This is the backbone of a four-fork pallet handler, hung on a forklift's carriage by four hooks, each held by two M16 screws at 315 and 365 mm from the middle, 247 and 801 mm above the floor; an upper hook pulls with 29 kN, the carriage's lower bronze liners press as hard on the back at 270 to 305 mm, where the frame slides 100 mm to either side, and a lug behind, 310 mm left and 870 mm up, with 33 kN sideways. In front it takes six guide bars at 145, 235, 325, 725, 815 and 905 mm, each on M12 screws 190 and 570 mm either side of the middle, where an upright rises to 1,247 mm. End plates close it at 630 mm each side and pass on 10 kN from fork cylinders, at 400 and 575 mm height on the left and 495 and 660 mm on the right, and a 16 kg valve bank hangs 605 mm to the left on M8 screws at 965 and 1,180 mm; 150 a year.

Every neighbour meets one plane or its edges, so the frame is a single plate of S355, cut to outline and drilled. At 20 mm it gives the hooks' M16 threads 1.25 diameters, of which the screws, 100 mm long through 83.4 mm of hook and washers, fill 16.6 mm, or 1.04. Stripping that takes some 170 kN, against a preload of about 120 kN in class 10.9.

The main field runs from 130 to 940 mm, behind all six guide bars. Two fingers rise above it: one at the middle, 60 mm wide at its top, to weld the upright to, and one at the left, 70 mm wide, for the valve bank. The bank's screws are countersunk from the front.

Between the upper and lower guide bars only the end plates are fastened, at the edges, so two windows of 540 × 325 mm save 55 kg that would otherwise hang ahead of the truck's wheels. A 90 mm web stays between them.

The side edges are tapped M10, 24 mm deep, at the cylinders' heights, so that their thrust goes straight from the end plates into the frame.

The model, in FreeCAD:

```python
"""Handler frame, drawn flat: x to the left from the middle, y up from the floor, z forward from its back."""

import math
import FreeCAD as App
import Part
from FreeCAD import Vector

DOWN = Vector(0, 0, -1)
SIDES = (1, -1)
CLEAR = {3: 3.4, 4: 4.5, 5: 5.5, 6: 6.6, 8: 9, 10: 11, 12: 13.5, 16: 17.5, 20: 22}  # ISO 273 medium
PITCH = {3: 0.5, 4: 0.7, 5: 0.8, 6: 1, 8: 1.25, 10: 1.5, 12: 1.75, 16: 2, 20: 2.5, 24: 3}
PLATE = 20
COVER_T = 3


def grid(us, vs):
    return [(u, v) for u in us for v in vs]


def pair(size, middle=0):
    return (middle + size, middle - size)


def around(centres, pattern):
    return [(u + du, v + dv) for u, v in centres for du, dv in pattern]


CARRIAGE_Z = 270
CARRIAGE_H = 508
HOOK_X = 340
HOOK_H = 45
HOOK_SCREW = 25
SLIDE_PLAY = 0.2
HOOK_Z = (CARRIAGE_Z + CARRIAGE_H + SLIDE_PLAY, CARRIAGE_Z - 0.5)  # the lower hooks are set with a feeler gauge
HANDLER_HALF = 630
FRAME_Z = (130, 940)
SPACER_Z, SPACER_SCREWS = (145, 235, 325, 725, 815, 905), (-570, -190, 190, 570)
OUTER_CYLINDER_Z = {1: 495, -1: 575}
INNER_CYLINDER_Z = {1: 660, -1: 400}
CROSS_PLATE_Z = (975, 1250)
UPRIGHT_TOP = CROSS_PLATE_Z[1] - COVER_T
VALVE_BANK_AT = (605, 1010)
VALVE_BANK_SCREWS = grid([0], (-45, 170))


def outline(*corners):
    """A face with a closed outline; a third number rounds that corner."""
    points = [Vector(c[0], c[1], 0) for c in corners]
    ends, arcs = [], []
    for i, corner in enumerate(corners):
        p = points[i]
        radius = corner[2] if len(corner) == 3 else 0
        if not radius:
            ends.append((p, p))
            arcs.append(None)
            continue
        back = (points[i - 1] - p).normalize()
        ahead = (points[(i + 1) % len(points)] - p).normalize()
        half = back.getAngle(ahead) / 2
        length = radius / math.tan(half)
        start, end = p + back * length, p + ahead * length
        middle = p + (back + ahead).normalize() * (radius / math.sin(half) - radius)
        ends.append((start, end))
        arcs.append(Part.Arc(start, middle, end).toShape())
    edges = []
    for i, arc in enumerate(arcs):
        if arc:
            edges.append(arc)
        edges.append(Part.LineSegment(ends[i][1], ends[(i + 1) % len(ends)][0]).toShape())
    return Part.Face(Part.Wire(edges))


def panel(u0, u1, v0, v1, radius=0):
    return outline((u0, v0, radius), (u1, v0, radius), (u1, v1, radius), (u0, v1, radius))


def holes(points, d):
    return [Part.makeCylinder(d / 2, PLATE, Vector(x, y, 0)) for x, y in points]


def tap(points, way, m, depth):
    """Blind tapped holes, drilled three pitches deeper than the thread."""
    pitch = PITCH[m]
    core = math.ceil(round((m - pitch) * 10, 3)) / 10
    drilled = depth + 3 * pitch
    tools = []
    for p in points:
        tools.append(Part.makeCylinder(m / 2, depth, p, way))
        tools.append(Part.makeCylinder(core / 2, drilled, p, way))
        tools.append(Part.makeCone(core / 2, 0, 0.3 * core, p + way * drilled, way))
    return tools


def countersink(points, way, m, through):
    """Clearance holes for ISO 10642 heads, which lie flush."""
    head, hole = 1.12 * m + 0.05, CLEAR[m] / 2
    tools = []
    for p in points:
        tools.append(Part.makeCone(head, hole, head - hole, p, way))
        tools.append(Part.makeCylinder(hole, through, p, way))
    return tools


def at_z(z, points):
    return [Vector(x, y, z) for x, y in points]


HOOK_SCREWS = grid([x for c in pair(HOOK_X) for x in pair(HOOK_SCREW, c)], (HOOK_Z[0] + HOOK_H / 2, HOOK_Z[1] - HOOK_H / 2))
RAM_FEET_Z = {s: (OUTER_CYLINDER_Z[-s], INNER_CYLINDER_Z[-s]) for s in SIDES}  # on each end plate; a screw into the frame's edge takes the thrust beside them

z0, z1 = FRAME_Z
part = outline(
    (-HANDLER_HALF, z0), (HANDLER_HALF, z0), (HANDLER_HALF, UPRIGHT_TOP - 20), (HANDLER_HALF - 70, UPRIGHT_TOP - 20, 10), (HANDLER_HALF - 70, z1, 20),
    (50, z1, 20), (30, UPRIGHT_TOP - 20, 10), (-30, UPRIGHT_TOP - 20, 10), (-50, z1, 20), (-HANDLER_HALF, z1),
).extrude(Vector(0, 0, PLATE))

windows = []
for s in SIDES:
    u0, u1 = sorted((s * 45, s * (HANDLER_HALF - 45)))
    windows.append(panel(u0, u1, SPACER_Z[2] + 40, SPACER_Z[3] - 35, 15).extrude(Vector(0, 0, PLATE)))
part = part.cut(windows)
part = part.cut(holes(grid(SPACER_SCREWS, SPACER_Z), 12) + holes(HOOK_SCREWS, 16))
part = part.cut(countersink(at_z(PLATE, around([VALVE_BANK_AT], VALVE_BANK_SCREWS)), DOWN, 8, PLATE))
for s in SIDES:
    part = part.cut(tap([Vector(s * HANDLER_HALF, z, PLATE / 2) for z in RAM_FEET_Z[s]], Vector(-s, 0, 0), 10, 24))

result = part
Part.show(result)
```
